Each end of an air cylinder's travel needs a soft stop, 6,000 a year in all, that takes 2.7 J from the piston while air and a hanging load go on pushing with 6.3 kN. From its flat metal seat rises a 48 mm neck, 1.5 mm high, under a 49.6 mm bead that ends at 2.5 mm; the stop must hold on that bead, meet the piston's flat face at 6 mm, and never let the piston reach the bead. It works in grease at -10 to 60 °C inside an 80 mm bore, the piston's face is flat from 35 to 73 mm diameter, and air has to get in behind the piston when it rests there.

A wide ring gives enough area to stop the piston within the 3.5 mm above the bead. In urethane of 90 Shore A, 70 mm outside, it has about 1,753 mm² and a rate of 27 MPa x 1,753 / 6 = 7.9 kN/mm. The worst knock is 6.3 + √(6.3² + 2 x 7.9 x 2.7) = 15.4 kN. It squeezes the ring by 2.0 mm and leaves 1.5 above the bead.

The 70 mm outside also leaves 5 mm a side in the bore for the rubber to bulge.

The foot is 48 mm inside and 1.5 mm high, so it snaps under the bead. Above it the hole opens to 50 mm and clears the bead.

Four radial slots, 4 mm wide at the bottom and 3.5 mm deep, let air in behind a resting piston.

It is injection moulded and parted at its seat, with 1 degree of draft outside and 5 in the slots.

CAD program (CadQuery, mm):

```python
"""Bumper. z = 0 is its seat."""

import math
import cadquery as cq

EDGE = 0.2  # a side: the hole's clearance round the bead, and its widening from there to the top
BUMPER_D, BUMPER_T, BUMPER_FOOT = 70, 6, 1.5  # urethane of 90 Shore A, with room to bulge on its seat
NECK_D, BEAD_D, BEAD_TOP = 48, 49.6, 2.5  # a bumper snaps over this bead, and stands 3.5 above it
BUMPER_VENT_W, BUMPER_VENTS, BUMPER_VENT_DRAFT = 4, 4, 5  # let air in behind a seated piston
MOULD_DRAFT = 1


def tan(degrees):
    return math.tan(math.radians(degrees))


def half_section(*points):
    """A closed outline of (radius, z) points, to revolve about Z."""
    return cq.Workplane("XZ").polyline(points).close()


clear = BEAD_D / 2 + EDGE
bumper = half_section(
    (NECK_D / 2, 0), (BUMPER_D / 2, 0), (BUMPER_D / 2 - BUMPER_T * tan(MOULD_DRAFT), BUMPER_T), (clear + EDGE, BUMPER_T), (clear, BUMPER_FOOT), (NECK_D / 2, BUMPER_FOOT)
).revolve(360, (0, 0, 0), (0, 1, 0))
vents = (
    cq.Workplane("XY")
    .workplane(offset=BEAD_TOP)
    .polarArray(clear, 180 / BUMPER_VENTS, 360, BUMPER_VENTS)
    .rect(BUMPER_D - NECK_D + 2, BUMPER_VENT_W)
    .extrude(BUMPER_T - BEAD_TOP, taper=-BUMPER_VENT_DRAFT)
)

result = bumper.cut(vents)
```
